Design the frame for a servo's motor and gears, 20,000 a year. Heights count from its lower seam, x from its middle. Covers close it at 0 (35.4 x 15.0 outside) and 20.3, on four 1.6 mm screws at x ±15.8, y ±5.6; the upper must be guided before 1.49 mm gear pins enter it by 3.2 mm.

The pins stand at x -10.55, -4.25 and 2.2, their gears from 21.6, 19.7 and 19.8 up. A 12 x 15 mm motor with a 4.5 mm boss and two M1.6 threads, 9.5 apart, faces up at 16.0, x -10.1; its pinion, up to 18.45, drives a 9.1 mm wheel on the middle pin, which hangs from its gear down to 17.25, with a 3.9 mm bore to clear the pin's boss. A 10 x 2.5 mm bearing starts at 17.0, x 10, with at most 145 N at stall; the output shaft's magnet carrier, 5.8 mm across, goes in through the bearing's seat, and its magnet hangs down to 3.1. A board's top lies at 0.8, with 1.1 mm holes at (6, 4.4) and (-2, -4.4). A 6.6 x 3.8 grommet enters the output end at the seam.

One moulding has to hold every gear centre, so motor pilot, pin seats and bearing seat all belong to a single deck, 1 mm thick. PA6-GF30 is stiff enough at walls of 0.9 mm, and the mould opens to both ends of the case.

The motor's boss fits a 4.52 mm pilot, which sets the first mesh. The far pin stands almost over the motor's shaft, so a hood covers the pinion, carries that pin, and is open toward the wheel. Pin seats are 1.475 mm, tight by 0.015, and 2.4 to 3.55 mm deep.

Bearing and near pin share one block joined to the side walls, because the highest tooth force acts between them. The wall round the bearing is 1.3 mm, and two blind holes thin its joint to the end wall against sinking.

Six guides rise 4 mm above the upper seam, more than the pins' 3.2 mm. Below, ribs hold the board down and two 1.0 mm pegs locate it.

The model, in build123d:

```python
"""Middle case. Here z counts from the underside of the closed case, so the lower seam lies at z = 2.3."""

import math
from build123d import *

LENGTH = 35.4
WIDTH = 15
CORNER_R = 1.5
DRAFT, EDGE_R = 0.5, 0.2
LOW_SEAM = 2.3
HIGH_SEAM = 22.6
WALL, FLOOR = 0.9, 1
INSIDE_R, ROOT_R = 0.4, 0.25  # the middle case's inside corners, and the roots of its ribs
SHUT_OFF = 3  # the lean of an opening's edges, where the mould's halves shut on each other
LIP_PLAY = 0.05
GUIDE_T, GUIDE_H, GUIDE_PLAY, GUIDE_L, CORNER_GUIDE_L = 0.9, 4, 0.02, 5, 1.1  # they enter the top cover before pins and bearing do
OUTPUT_X = 10
SCREW_X, SCREW_Y, POST_R = 15.8, 5.6, 1.75
SCREW_CLEAR_D = 1.75
THRUST_D = 3.3
WIDE_THRUST_D = 4.6
PINION_TEETH = 10
SHIFT = 0.4
FINE, COARSE = 0.3, 0.4  # the first meshes would be 0.2 to 0.25, but the finest hob is 0.3
MESHES = [(FINE, 29), (FINE, 32), (FINE, 32), (FINE, 33), (COARSE, 29)]
CENTRES = [module * (PINION_TEETH + teeth) / 2 for module, teeth in MESHES]
TIP_ROOM = 0.15
NEAR_PIN_X = OUTPUT_X - CENTRES[4]
MIDDLE_PIN_X = NEAR_PIN_X - CENTRES[3]
FAR_PIN_X = MIDDLE_PIN_X - CENTRES[2]
MOTOR_X = MIDDLE_PIN_X - CENTRES[0]
GEAR_BORE = 1.5
PIN_PLAY, PIN_PRESS = 0.01, 0.015  # the pins are free in the gears and the top cover, and tight in the deck
PIN_D = GEAR_BORE - PIN_PLAY  # DIN 5402 needle rollers of the lowest gauge
END_PLAY = 0.05
FAR_PIN_Z, MIDDLE_PIN_Z, NEAR_PIN_Z = 21.45, 19.3, 18.5  # each pin stands 2.4 or more deep at both ends
FIRST_Z = 22
SECOND_Z = 23.9
FOURTH_Z = 22.1
LEAD_IN = 0.3
FINE_LEAD_IN = 0.1
BEARING = (6, 10, 2.5)
LOWER_BEARING_Z = 19.3
RING_T = 0.55
MOTOR_D = 12
MOTOR_L = 15
MOTOR_BOSS_D = 4.5
MOTOR_BOSS_H = 0.7
PILOT_D = MOTOR_BOSS_D + 0.02  # this fit sets the first mesh's centres
MOTOR_GAP = 0.2
MOTOR_SCREW_PITCH = 9.5
HEAD_SEAT_D = 3
BOARD_T = 0.8
BOARD_TOP = LOW_SEAM + BOARD_T
MOTOR_FACE = BOARD_TOP + MOTOR_GAP + MOTOR_L
WELL_FLOOR = MOTOR_FACE + FLOOR
HOOD_UNDER, HOOD_TOP = 20.95, 22.1
CRADLE_Z, CRADLE_PLAY, CRADLE_HALF_W = 11, 0.1, 4.4
SEAT_WALL, SEAT_PAD_X = 1.3, 7.5  # round the lower bearing, and where that wall joins the case's
CORE_X, CORE_Y, CORE_D = 15.9, 2.9, 1.3  # two blind holes thin that joint, so that the end wall doesn't sink
RIB_X, RIB_T, STOUT_RIB_T, LEDGE_Y = 11.5, 0.8, 1.2, 5
PEGS, PEG_D, PEG_L = [(6, 4.4), (-2, -4.4)], 1.1, 1.8  # they find the board before the motor's tags do
LEAD_Z = 4.2
NECK_W = 6.4
NECK_H = 2 * (LEAD_Z - LOW_SEAM)
SLOPE, SHUT_OFF_SLOPE = math.tan(math.radians(DRAFT)), math.tan(math.radians(SHUT_OFF))
SCREWS = [(sx * SCREW_X, sy * SCREW_Y) for sx in (-1, 1) for sy in (-1, 1)]
MOTOR_SCREWS = [(MOTOR_X, side * MOTOR_SCREW_PITCH / 2) for side in (-1, 1)]


def level(z):
    return Plane.XY.offset(z)


def extrude_drafted(amount, taper=DRAFT, mode=Mode.ADD):
    """Extrudes the pending sketch along z, with sides that lean in as they leave it."""
    prisms = extrude(amount=amount, mode=Mode.PRIVATE)
    box = prisms.bounding_box()
    neutral = Plane((0, 0, box.min.Z if amount > 0 else box.max.Z), z_dir=(0, 0, amount))
    add([prism.draft([f for f in prism.faces() if abs(f.normal_at().Z) < 0.5], neutral, taper) for prism in prisms.solids()], mode=mode)


def off_level(edges, z):
    """All of the edges but those that lie at height z."""
    return [e for e in edges if abs(e.center().Z - z) > 0.01]


def half_size(z, inset=0):
    """Half the length and half the width of the drafted case at height z."""
    lean = abs(z - LOW_SEAM) * SLOPE + inset
    return LENGTH / 2 - lean, WIDTH / 2 - lean


def case_outline(z, inset=0):
    x, y = half_size(z, inset)
    with BuildSketch(mode=Mode.PRIVATE) as outline:
        RectangleRounded(2 * x, 2 * y, CORNER_R - (WIDTH / 2 - y))
    return outline.sketch


def room_outline(z, play=0):
    """The inside of the case at height z, between its four corner posts."""
    x, y = half_size(z, WALL + play)
    reach = POST_R + play
    with BuildSketch(mode=Mode.PRIVATE) as room:
        Rectangle(2 * x, 2 * y)
        with GridLocations(2 * (SCREW_X + reach), 2 * (SCREW_Y + reach), 2, 2):
            RectangleRounded(4 * reach, 4 * reach, reach, mode=Mode.SUBTRACT)
    return room.sketch


def tip_radius(module, teeth, shift):
    return module * (teeth / 2 + 1 + shift)


def wheel_room(mesh):
    """The radius that the wheel of a mesh needs to turn freely."""
    return tip_radius(*MESHES[mesh], -SHIFT) + TIP_ROOM


def turned(*corners):
    """A body of revolution about z through (radius, z) corners."""
    with BuildPart(mode=Mode.PRIVATE) as body:
        with BuildSketch(Plane.XZ):
            Polygon(*corners, align=None)
        revolve(axis=Axis.Z)
    return body.part


def seat(diameter, mouth, bottom, lead=FINE_LEAD_IN):
    """The room of a straight seat with a lead-in at its mouth."""
    way = math.copysign(lead, bottom - mouth)
    return turned((0, mouth), (diameter / 2 + lead, mouth), (diameter / 2, mouth + way), (diameter / 2, bottom), (0, bottom))


def neck_outline():
    """The grommet's neck and its notch, about the lead's axis."""
    with BuildSketch(mode=Mode.PRIVATE) as neck:
        Trapezoid(NECK_W + NECK_H * SHUT_OFF_SLOPE, NECK_H, 90 - SHUT_OFF)
        fillet(neck.vertices().group_by(Axis.Y)[-1], 2 * EDGE_R)
    return neck.sketch


def notch_room(length=2 * WALL):
    """The grommet's notch in the end wall, open to the lower seam."""
    with BuildPart(mode=Mode.PRIVATE) as notch:
        with BuildSketch(Plane.YZ.offset(LENGTH / 2 - 1.5 * WALL)):
            with Locations((0, LEAD_Z)):
                add(neck_outline())
        extrude(amount=length)
    return notch.part


def rounded_room(mouth, floor):
    """A drafted room of the middle case, with all its corners rounded."""
    with BuildPart(mode=Mode.PRIVATE) as room:
        with BuildSketch(level(mouth)):
            add(room_outline(mouth))
        extrude_drafted(floor - mouth)
        fillet(off_level(room.edges(), mouth), INSIDE_R)
    return room.part


def hood_room():
    """The motor's straight pilot hole, and above it the room of its pinion."""
    radius, pilot_top = PILOT_D / 2, MOTOR_FACE + MOTOR_BOSS_H
    return Pos(MOTOR_X, 0) * turned((0, MOTOR_FACE), (radius + EDGE_R, MOTOR_FACE), (radius, MOTOR_FACE + EDGE_R), (radius, pilot_top),
                                    (radius - (HOOD_UNDER - pilot_top) * SHUT_OFF_SLOPE, HOOD_UNDER), (0, HOOD_UNDER))


def first_wheel_room():
    """What the first wheel takes from the hood; where this meets the pinion's room, it opens the hood's window."""
    foot = wheel_room(0)
    lintel = foot + (HOOD_UNDER - WELL_FLOOR) * SHUT_OFF_SLOPE
    return Pos(MIDDLE_PIN_X, 0) * turned((0, WELL_FLOOR), (foot, WELL_FLOOR), (lintel, HOOD_UNDER),
                                         (lintel + (SECOND_Z - HOOD_UNDER) * SLOPE, SECOND_Z), (0, SECOND_Z))


_, outside, width = BEARING
inner_x, inner_y = half_size(HIGH_SEAM, WALL)
waist, seat_top, rib_lean = (LOW_SEAM + HIGH_SEAM) / 2, LOWER_BEARING_Z + width, (MOTOR_FACE - BOARD_TOP) * SLOPE
with BuildPart() as case:
    with BuildSketch(level(LOW_SEAM)):
        add(case_outline(LOW_SEAM))
    extrude_drafted(HIGH_SEAM - LOW_SEAM)
    # From below: the room of motor and board
    add(rounded_room(LOW_SEAM, MOTOR_FACE), mode=Mode.SUBTRACT)
    add(notch_room(), mode=Mode.SUBTRACT)
    # The wall that closes the motor's pocket
    with BuildSketch(level(MOTOR_FACE)):
        cradle = MOTOR_D / 2 + CRADLE_PLAY
        with Locations((MOTOR_X, 0)):
            Circle(cradle + FLOOR)
            Rectangle(2 * cradle, 2 * CRADLE_HALF_W + 2 * FLOOR, align=(Align.MIN, Align.CENTER), mode=Mode.INTERSECT)
        with Locations((MOTOR_X + math.sqrt(cradle ** 2 - CRADLE_HALF_W ** 2), 0)):
            Rectangle(FLOOR, WIDTH - WALL, align=(Align.MIN, Align.CENTER))
            Rectangle(2 * cradle, WIDTH, align=(Align.MIN, Align.CENTER), mode=Mode.INTERSECT)
        with Locations((MOTOR_X, 0)):
            Circle(cradle, mode=Mode.SUBTRACT)
        fillet([v for v in vertices() if abs(v.Y) < inner_y], 2 * INSIDE_R)
    extrude_drafted(CRADLE_Z - MOTOR_FACE)
    fillet(off_level(case.edges(Select.NEW), CRADLE_Z), ROOT_R)
    # Ribs that hold the main board down, two of them with pegs that locate it
    with BuildSketch(level(MOTOR_FACE)):
        ribs = [(RIB_X, side, LEDGE_Y, RIB_T) for side in (-1, 1)] + [(x, math.copysign(1, y), abs(y) - PEG_D, STOUT_RIB_T) for x, y in PEGS]
        for x, side, edge, thick in ribs:
            with Locations((x, side * (edge - rib_lean + inner_y + WALL / 2) / 2)):
                Rectangle(thick + 2 * rib_lean, inner_y + WALL / 2 - edge + rib_lean)
        fillet([v for v in vertices() if abs(v.Y) < inner_y], INSIDE_R + rib_lean / 2)
    extrude_drafted(BOARD_TOP - MOTOR_FACE)
    fillet(off_level(case.edges(Select.NEW), BOARD_TOP), ROOT_R)
    with Locations(*PEGS):
        peg, peg_end = PEG_D / 2 - LIP_PLAY, BOARD_TOP - PEG_L
        add(turned((0, BOARD_TOP), (peg, BOARD_TOP), (peg, peg_end + LEAD_IN), (peg - LEAD_IN, peg_end), (0, peg_end)))
    # From above: the well of the gears
    add(rounded_room(HIGH_SEAM, WELL_FLOOR), mode=Mode.SUBTRACT)
    # Flats in its rounded corners seat the heads of the motor screws
    with BuildSketch(level(WELL_FLOOR)):
        with Locations(*MOTOR_SCREWS):
            Circle(HEAD_SEAT_D / 2)
    extrude_drafted(INSIDE_R, taper=-DRAFT, mode=Mode.SUBTRACT)
    # Six guides locate the top cover by its side walls and corner posts; each stands on a pad
    corner_x, guide_y = SCREW_X - POST_R - GUIDE_PLAY - CORNER_GUIDE_L / 2, inner_y - GUIDE_PLAY - GUIDE_T / 2
    lean = (HIGH_SEAM - WELL_FLOOR) * SLOPE
    for x, length, into_post in ((-corner_x, CORNER_GUIDE_L, -WALL / 2), (NEAR_PIN_X, GUIDE_L, 0), (corner_x, CORNER_GUIDE_L, WALL / 2)):
        with BuildSketch(level(WELL_FLOOR)):
            with Locations(*[(x + into_post / 2, side * (guide_y + WALL / 4)) for side in (-1, 1)]):
                Rectangle(length + abs(into_post) + 2 * lean, GUIDE_T + WALL / 2 + 2 * lean)
        extrude_drafted(HIGH_SEAM - WELL_FLOOR)
        with BuildSketch(level(HIGH_SEAM)):
            with Locations((x, -guide_y), (x, guide_y)):
                Rectangle(length, GUIDE_T)
        extrude_drafted(GUIDE_H)
    chamfer(case.edges().group_by(Axis.Z)[-1], LEAD_IN)
    # The hood over the motor pinion carries the far pin, and is open toward the first wheel
    with BuildPart():
        with BuildSketch(level(WELL_FLOOR)):
            with Locations((MOTOR_X, 0)):
                Circle(PILOT_D / 2 + RIB_T)
                Rectangle(inner_x + WALL / 2 + MOTOR_X, RIB_T + FINE_LEAD_IN, align=(Align.MAX, Align.CENTER))
        extrude_drafted(HOOD_TOP - WELL_FLOOR)
        with BuildSketch(level(HOOD_TOP)):
            with Locations((FAR_PIN_X, 0)):
                Circle(WIDE_THRUST_D / 2 - EDGE_R)
        extrude_drafted(SECOND_Z - END_PLAY - HOOD_TOP)
        add(first_wheel_room(), mode=Mode.SUBTRACT)
    add(hood_room(), mode=Mode.SUBTRACT)
    # One block, joined to the walls, holds the lower bearing and the near pin
    with BuildSketch(level(WELL_FLOOR)):
        with Locations((OUTPUT_X, 0)):
            Circle(outside / 2 + SEAT_WALL)
        with Locations((SEAT_PAD_X, 0)):
            Rectangle(LENGTH, WIDTH, align=(Align.MIN, Align.CENTER))
        with Locations((NEAR_PIN_X, 0)):
            Circle(WIDE_THRUST_D / 2)
            Rectangle(CENTRES[4], WIDE_THRUST_D, align=(Align.MIN, Align.CENTER))
            Rectangle(STOUT_RIB_T, WIDTH)
        with Locations((MIDDLE_PIN_X, 0)):
            Circle(wheel_room(0), mode=Mode.SUBTRACT)
        add(case_outline(HIGH_SEAM, WALL / 2), mode=Mode.INTERSECT)
    extrude_drafted(seat_top - WELL_FLOOR)
    with BuildSketch(level(seat_top)):
        with Locations((CORE_X, -CORE_Y), (CORE_X, CORE_Y)):
            Circle(CORE_D / 2)
    extrude_drafted(WELL_FLOOR - seat_top, mode=Mode.SUBTRACT)
    with Locations((OUTPUT_X, 0)):
        add(seat(outside, seat_top, LOWER_BEARING_Z, LEAD_IN), mode=Mode.SUBTRACT)
    with BuildSketch(level(LOWER_BEARING_Z)):
        with Locations((OUTPUT_X, 0)):
            Circle(outside / 2 - RING_T)
    extrude_drafted(MOTOR_FACE - LOWER_BEARING_Z, mode=Mode.SUBTRACT)
    # Thrust bosses, the floor under the near pin, and blind seats of the three pins
    for x, foot, end in ((MIDDLE_PIN_X, WELL_FLOOR, FIRST_Z - END_PLAY), (NEAR_PIN_X, seat_top, FOURTH_Z - END_PLAY), (NEAR_PIN_X, MOTOR_FACE, NEAR_PIN_Z - FLOOR)):
        with BuildSketch(level(foot)):
            with Locations((x, 0)):
                Circle(THRUST_D / 2)
        extrude_drafted(end - foot)
    boss_roots = [(MIDDLE_PIN_X, THRUST_D / 2, WELL_FLOOR), (NEAR_PIN_X, THRUST_D / 2, MOTOR_FACE)]
    fillet([case.edges().sort_by_distance(root)[0] for root in boss_roots], ROOT_R)
    for x, gear_z, pin_z in ((FAR_PIN_X, SECOND_Z, FAR_PIN_Z), (MIDDLE_PIN_X, FIRST_Z, MIDDLE_PIN_Z), (NEAR_PIN_X, FOURTH_Z, NEAR_PIN_Z)):
        with Locations((x, 0)):
            add(seat(PIN_D - PIN_PRESS, gear_z - END_PLAY, pin_z, LEAD_IN), mode=Mode.SUBTRACT)
    # Holes of the case screws, cored from both ends, and of the motor screws
    with Locations(*SCREWS):
        mouth = SCREW_CLEAR_D / 2 + (waist - LOW_SEAM) * SLOPE
        add(turned((0, LOW_SEAM), (mouth, LOW_SEAM), (SCREW_CLEAR_D / 2, waist), (mouth, HIGH_SEAM), (0, HIGH_SEAM)), mode=Mode.SUBTRACT)
    with BuildSketch(level(MOTOR_FACE)):
        with Locations(*MOTOR_SCREWS):
            Circle(SCREW_CLEAR_D / 2 + FLOOR * SLOPE)
    extrude_drafted(WELL_FLOOR - MOTOR_FACE, mode=Mode.SUBTRACT)

result = case.part
```
